A sweeping brush at the corner of a cleaning robot is driven by a gearmotor above it, and staff pull it off downward without tools. Design the piece that joins them. The motor's round 6 mm shaft points down, stands 16 mm out of the gearbox's boss and ends 9 mm above the joining piece's lower face. The brush has a hexagonal socket 14.2 mm across flats, 14 mm deep to a steel disc at its bottom; a magnet of 6 × 3 mm has to sit against that disc and hold the brush up. Torque is 0.4 N m in use and 1.2 N m if the brush jams. Dirt and scrub water reach it. Make 3,000 a year.

The brush's socket suggests the stock: hexagon bar 14 mm across flats slides in with 0.2 mm of play and needs no milling. I saw it to 24 mm in 6061-T6, which stands the water, and tumble the edges.

One 6 mm bore right through does two jobs. The shaft fills its upper 15 mm, and the magnet is bonded into the lowest 3 mm, flush with the face that meets the steel disc. The flats carry the torque, so the magnet only has to hold the brush up.

An M3 set screw through one flat, 19 mm up, grips the shaft above the brush's socket, where a key can reach it with the brush off. In use it holds 0.4 / 0.003 = 133 N at the shaft's surface. A jam makes that 400 N, and whether the screw then slips on a round shaft is to be tested.

The part in build123d (millimetres):

```python
"""Brush hub. Hexagon drive of the side brush, with a magnet in its end."""

import math
from build123d import *

X, Y, Z = Vector(1, 0, 0), Vector(0, 1, 0), Vector(0, 0, 1)


def tan(angle):
    return math.tan(math.radians(angle))


def level(axis, at):
    return {"x": Plane.YZ.offset(at), "y": Plane.XZ.offset(-at), "z": Plane.XY.offset(at)}[axis]


def rod(axis, at, d, start, end, draft=0):
    """A round boss, pin or hole."""
    plane = Plane(level(axis, start).from_local_coords(at), z_dir={"x": X, "y": Y, "z": Z}[axis] * (end - start))
    length = abs(end - start)
    return Solid.make_cone(d / 2, d / 2 - length * tan(draft), length, plane) if draft else Solid.make_cylinder(d / 2, length, plane)


def cut(*solids):
    add(list(solids), mode=Mode.SUBTRACT, clean=False)


def holes(axis, spots, d, start, end, draft=0):
    cut(*[rod(axis, at, d, start, end, draft) for at in spots])


with BuildPart() as p:
    with BuildSketch():
        RegularPolygon(7, 6, major_radius=False)
    extrude(amount=24)
    holes("z", [(0, 0)], 6, 0, 24)
    holes("y", [(0, 19)], 3, 0, 8)

result = p.part
```
